Protective-earth contact of a 32 A car-charging plug. All lengths are from the housing shoulder that stops it when the pin is pulled out.
- Mates with a 6 mm pin, before any other contact: mouth 25.5 mm ahead, pin 17 mm in.
- Housing bore ahead 10.6 mm, sealed by an 8 x 1.5 mm O-ring. A steel band of 7.6 mm bore, 5 mm wide, is centred 4 mm behind the mouth.
- Collar pocket behind: 13 mm wide, 2.3 mm deep.
- Carrier plate, 2.3 to 8.5 mm behind: hole 10.6 mm with a flat 4.5 mm from the axis, both narrowing slightly forwards; it must stop rotation.
- Takes a 2.5 to 6 mm² core in a ferrule, clamped by screws reached from the side opposite the flat. Neighbouring insulating sleeves block that way up to 25 mm behind.
- A resistor's ring lug, M3, is screwed on at 15 mm behind, on the flat's side.
- Plugging pushes it back with up to 100 N.
- 30,000 a year.

Its length follows from its neighbours. The terminal screws can only be reached beyond the sleeves, so the barrel runs to 37 mm behind the shoulder and its two M4 screws sit at 27.5 and 33.5 mm.

It is turned from free-cutting brass and silver plated, with four slit fingers whose 5.9 mm throat grips the 6 mm pin; the steel band adds spring. A 12 mm collar takes the push.

A flat milled along the 10 mm barrel, 4.2 mm from the axis, does two jobs: it keys the contact in the carrier plate and seats the resistor's lug. The M3 hole under the lug goes right through, in solid metal ahead of the wire bore.

The wire bore is offset 1 mm away from the M4 screws, for 3.75 mm of thread. The cost is a wall of only 0.95 mm between the core and the flat, to be checked at full screw torque.

The part in CadQuery (millimetres):

```python
"""Earth socket. z = 0 is the housing's shoulder, and the mouth looks to +z.
Sizes named _AT are depths behind the housing's front rim, which lies 39 ahead of the shoulder."""

import math
import cadquery as cq

PLAY = 0.15
SEAT_AT = 39


class Large:
    """Sockets for the 6 mm pins of IEC 62196-2 and for cores of 2.5 to 6 mm2 in DIN 46228 ferrules.
    The pin lifts each finger by 0.07, against 3 N of its own and 4 N from the spring"""
    throat, relief, drill, fingers, finger_l, slit = 5.9, 6.2, 5.5, 7.9, 15.5, 0.8
    land, groove = 10.2, 8.2
    collar, barrel = 12, 10
    wire, wire_l, wire_off = 4.5, 12, 1
    screw, screws = 4, (3.5, 9.5)
    tap_drill, drilled, tapped = 3.3, 7, 7


EARTH_AT = 13.5
BORE_AT = 31.3
THROAT_L = 2
RAMP_L = 1
DRILL_PAST = 0.5
SOCKET_COLLAR_T = 2
LAND_L = 5
EDGE = 0.3
GROOVE_W = 2.15
GROOVE_Z = 2.5
SPRING_D = 7.6
SPRING_W = 5
SPRING_BACK = 4
EARTH_END_AT = 76
LUG_AT = 54
LUG_FLAT = 4.2
LUG_SCREW = 3


def depth(at):
    return cq.Workplane("XY", origin=(0, 0, -at))


def turned(points):
    """A solid of revolution about z from (diameter, z) points."""
    return (cq.Workplane("XZ").polyline([(d / 2, z) for d, z in points]).close()
            .revolve(360, (0, 0, 0), (0, 1, 0)))


def socket_front(size, mouth_at):
    """(diameter, z) from a socket's mouth to its collar, whose front face is z = 0."""
    mouth = SEAT_AT - mouth_at
    return [(size.fingers - 2 * EDGE, mouth), (size.fingers, mouth - 2 * EDGE), (size.fingers, LAND_L + 2),
            (size.land, LAND_L), (size.land, 0), (size.collar, 0)]


def socket_back(size, end_at):
    """(diameter, z) from a socket's wire end to its collar."""
    end = SEAT_AT - end_at
    return [(size.barrel - 2 * EDGE, end), (size.barrel, end + EDGE), (size.barrel, -SOCKET_COLLAR_T), (size.collar, -SOCKET_COLLAR_T)]


def socket_bore(size, mouth_at):
    """(diameter, z) from the mouth inward: only the throat touches the pin."""
    mouth, floor = SEAT_AT - mouth_at, SEAT_AT - BORE_AT
    return [(size.throat + 2 * EDGE, mouth), (size.throat, mouth - EDGE), (size.throat, mouth - THROAT_L),
            (size.relief, mouth - THROAT_L - RAMP_L), (size.relief, floor), (size.drill, floor)]


def socket_grooves(size, mouth_at):
    """(diameter, middle, width) of the grooves for the O-ring and the spring."""
    return [(size.groove, GROOVE_Z, GROOVE_W),
            (SPRING_D, SEAT_AT - mouth_at - SPRING_BACK, SPRING_W + 2 * PLAY)]


def drill_point(d):
    return d / 2 / math.tan(math.radians(59))


def drill_hole(d, length, edge=()):
    return turned([(0, 0), *(edge or [(d, 0)]), (d, length), (0, length + drill_point(d))])


def socket(size, mouth_at, end_at):
    end, drilled = SEAT_AT - end_at, SEAT_AT - BORE_AT - DRILL_PAST
    body = turned([(0, end), *socket_back(size, end_at), *socket_front(size, mouth_at)[::-1], *socket_bore(size, mouth_at),
                   (size.drill, drilled), (0, drilled - drill_point(size.drill))])
    for d, z, w in socket_grooves(size, mouth_at):
        body = body.cut(cq.Workplane("XY", origin=(0, 0, z)).circle(size.collar / 2).circle(d / 2).extrude(w / 2, both=True))
    # two slits make four fingers
    for slit in [(size.collar, size.slit), (size.slit, size.collar)]:
        body = body.cut(depth(mouth_at + size.finger_l - SEAT_AT).rect(*slit).extrude(size.finger_l))
    # the large wire bore lies off the axis, which leaves a long thread for the screws
    wire_edge = [(size.wire + 2 * EDGE, 0), (size.wire, EDGE)]
    body = body.cut(drill_hole(size.wire, size.wire_l, wire_edge).translate((-size.wire_off, 0, end)))
    # the tap drill's point ends inside the wire bore, so it leaves no dimple in the far wall
    for z in size.screws:
        at = (size.barrel / 2, 0, end + z)
        body = body.cut(drill_hole(size.tap_drill, size.drilled).rotate((0, 0, 0), (0, 1, 0), -90).translate(at))
        body = body.cut(cq.Workplane("YZ", origin=at).circle(size.screw / 2).extrude(size.tapped, both=True))
    return body


# flat and tapped hole for the resistor's lug
lug_flat = (depth(SOCKET_COLLAR_T).center(-LUG_FLAT - Large.barrel / 2, 0)
            .rect(Large.barrel, Large.barrel).extrude(-EARTH_END_AT))
lug_hole = (cq.Workplane("YZ", origin=(0, 0, SEAT_AT - LUG_AT))
            .circle(LUG_SCREW / 2).extrude(Large.barrel, both=True))

result = socket(Large, EARTH_AT, EARTH_END_AT).cut(lug_flat).cut(lug_hole)
```
